A rack battery pack needs a lid that closes its top and stays on when batteries are changed from the front; the pack is 588 mm long without its front bezel and shares an 88.9 mm high, 450 mm wide rack space in a dry room. Measured from the rear wall's outer face, centre line and case underside, the case's side walls are 438 mm apart outside up to z 64 and step in to 435.5 mm from z 70, with M3 nuts at y 86, 294 and 502, z 78, and the rear wall has M3 nuts at x ±117.2, z 79 and x ±211.7, z 74.6. Inner walls reach up to z 85.5, and 3,000 lids a year are wanted.

The lid is 1 mm DC01 steel, turret punched, folded and powder coated black. Its top lies at z 87, so the underside clears the inner walls by 0.5 mm, and they prop it if something is set on top.

Skirts come down to z 70.5 over the stepped-in sides with 0.25 mm between, flush with the case below. At the rear a lip folds down over the wall. It ends at z 79, level with the inner screws, so two round lobes of 4.5 mm radius carry metal below those holes.

The outer rear screws go through tabs that fold round from the skirts. Tab and lip meet at a mitre with about 0.4 mm of gap, which leaves room for powder. The screw holes are 4 mm for M3, because their spacing runs across several bends.

CAD program (OpenSCAD, mm):

```openscad
// Cover.

$fn = 96;

WIDTH = 438;
HEIGHT = 87;
LENGTH = 588;  // steel body without the bezel
COVER_T = 1;
HALF = WIDTH / 2;
SKIRT_Z = 70.5;
LIP_Z = 79;
MITRE_GAP = 0.3;
COVER_RELIEF = 1.6;
LOBE_X = 117.2;
LOBE_R = 4.5;
LOBE_BLEND = 2;
TAB_AT = [211.7, 74.6];
SKIRT_SCREW_Z = 78;
SKIRT_SCREW_PITCH = 208;
M3_FLOAT = 4;
SIDES = [-1, 1];
eps = 0.01;

t = COVER_T;
// where the flat of the tabs and of the lip begins
bend_x = HALF - 2 * t;
bend_z = HEIGHT - 2 * t;
lip_half = bend_x - MITRE_GAP;
tab_top = bend_z - MITRE_GAP;
tab_x = TAB_AT[0];
tab_z = TAB_AT[1];
tab_r = tab_z - SKIRT_Z;
mitre = tab_top - tab_z - tab_r / 2;
foot = lip_half - (bend_z - LIP_Z);

// Rear bend, from the flat at the origin to the relief
module bend(length) {
    step = 360 / $fn;
    linear_extrude(length)
        polygon(concat(
            [[-eps, -t]],
            [for (a = [-90:step:0]) [2 * t * cos(a), t + 2 * t * sin(a)]],
            [[2 * t, COVER_RELIEF + eps], [t, COVER_RELIEF + eps]],
            [for (a = [0:-step:-90]) [t * cos(a), t + t * sin(a)]],
            [[-eps, 0]]
        ));
}

// Mitred corner tabs
module tab_outline() {
    polygon([
        [bend_x, SKIRT_Z],
        [bend_x, tab_top],
        [bend_x - mitre, tab_top - mitre],
        [tab_x, SKIRT_Z]
    ]);
    translate(TAB_AT) circle(tab_r);
}

module tab() {
    translate([bend_x, 0, SKIRT_Z]) bend(tab_top - SKIRT_Z);
    rotate([90, 0, 0]) linear_extrude(t) tab_outline();
}

// Top and skirts
module skirt_outline(r, bottom) {
    hull() {
        for (s = SIDES) translate([s * bend_x, bend_z]) circle(r);
        translate([-bend_x - r, bottom]) square([2 * (bend_x + r), eps]);
    }
}

module top_and_skirts() {
    translate([0, LENGTH, 0])
        rotate([90, 0, 0])
            linear_extrude(LENGTH - COVER_RELIEF)
                difference() {
                    skirt_outline(2 * t, SKIRT_Z);
                    skirt_outline(t, SKIRT_Z - 1);
                }
}

// Rear lip with its two screw lobes
module lip_outline() {
    offset(r = -LOBE_BLEND) offset(delta = LOBE_BLEND) {
        polygon([[-foot, LIP_Z], [foot, LIP_Z], [lip_half, bend_z], [-lip_half, bend_z]]);
        for (s = SIDES) translate([s * LOBE_X, LIP_Z]) circle(LOBE_R);
    }
}

module lip() {
    rotate([90, 0, 0]) linear_extrude(t) lip_outline();
    translate([lip_half, 0, bend_z]) rotate([0, -90, 0]) bend(2 * lip_half);
}

// Screw holes
module lip_holes() {
    for (s = SIDES, p = [TAB_AT, [LOBE_X, LIP_Z]])
        translate([s * p[0], 0, p[1]])
            rotate([90, 0, 0])
                cylinder(d = M3_FLOAT, h = 4 * t, center = true);
}

module skirt_holes() {
    for (i = [-1:1])
        translate([0, LENGTH / 2 + i * SKIRT_SCREW_PITCH, SKIRT_SCREW_Z])
            rotate([0, 90, 0])
                cylinder(d = M3_FLOAT, h = 2 * (HALF + t), center = true);
}

difference() {
    union() {
        top_and_skirts();
        tab();
        mirror([1, 0, 0]) tab();
        lip();
    }
    lip_holes();
    skirt_holes();
}
```
